Your part closes one end of a conveyor roller and holds its bearing. The roller is a steel tube, 89 outside with a 5 mm wall, which ends 660 from the deck's middle. The part is joined to it for good.

The bearing is a 6305, 62 outside and 17 wide. It lies between 677 and 694 from the deck's middle and must be pushed in from outside. A fixed web stands at 700 and must not be touched. Through the middle runs a 25 mm shaft with a tube of 30 round it. The bearing's inner ring measures 37 across.

At worst the bearing carries 10.3 kN, when a loaded pallet tips on this one roller. The seat must run true to the tube. We need 1100 a year.

The permanent joint is a weld, and its heat is what would spoil the bearing seat. So the weld lies at the tube's end and the seat begins 17 further out, on a neck 76 across.

A spigot of 78.5, 18 long, enters the tube's 79 bore and roughly centres the cap. Its play of 0.25 all round would let the seat run out by 0.5, so a jig must hold the seat true to the tube while the two are welded. A lip of 89, 4 thick, butts against the tube and takes the weld.

The pocket is bored to 62 M7, because the outer ring turns with the roller and must not creep. It is 18 deep, so the bearing sits 1 below the rim, and the cap ends at 695, 5 short of the web. The bore of 54 leaves a 4 mm shoulder for the outer ring and clears the inner ring and tube.

At its root, where its wall is 11 thick, the neck sees 10.3 kN × 21.5 mm / 32 cm³ = 7 MPa. S235 welds well, and turning from hollow bar saves drilling out the middle.

The model, in FreeCAD:

```python
"""Roller cap. Origin at the tube's end."""

import FreeCAD as App
import Part
from FreeCAD import Vector

ROLLER_D = 89
ROLLER_WALL = 5
BEARING_D = 62
BEARING_W = 17
ROLLER_BORE = 54
BEARING_Y = 694
SHOULDER_Y = BEARING_Y - BEARING_W
CAP_Y, CAP_T, CAP_NECK_D, SPIGOT_L = BEARING_Y + 1, 35, 76, 18  # the cap's neck keeps its bearing seat 17 from the weld
CAP_LIP = 4


def half_section(points):
    """Points (radius, z), to be revolved about z."""
    corners = [Vector(r, 0, z) for r, z in points]
    return Part.Face(Part.makePolygon(corners + corners[:1]))


SPIGOT_R = ROLLER_D / 2 - ROLLER_WALL - 0.25


def bearing_pocket(top):
    """From the mouth inward: lead-in, the seat of a 6305 and its shoulder."""
    floor = top - (CAP_Y - SHOULDER_Y)
    r = BEARING_D / 2 - 0.01  # M7
    return [(r + 0.5, top), (r, top - 0.5), (r, floor), (ROLLER_BORE / 2, floor)]


def spigot(lip):
    """From the end that goes into the tube, to the lip that the tube butts against."""
    return [(SPIGOT_R - 1, -SPIGOT_L), (SPIGOT_R, 1 - SPIGOT_L), (SPIGOT_R, 0), (ROLLER_D / 2, 0), (ROLLER_D / 2, lip)]


CAP_POCKET = bearing_pocket(CAP_T)
CAP_NECK = [(CAP_NECK_D / 2, CAP_LIP), (CAP_NECK_D / 2, CAP_T)]

profile = half_section([(ROLLER_BORE / 2, -SPIGOT_L), *spigot(CAP_LIP), *CAP_NECK, *CAP_POCKET])
cap = profile.revolve(Vector(0, 0, 0), Vector(0, 0, 1), 360)

result = cap
Part.show(result)
```
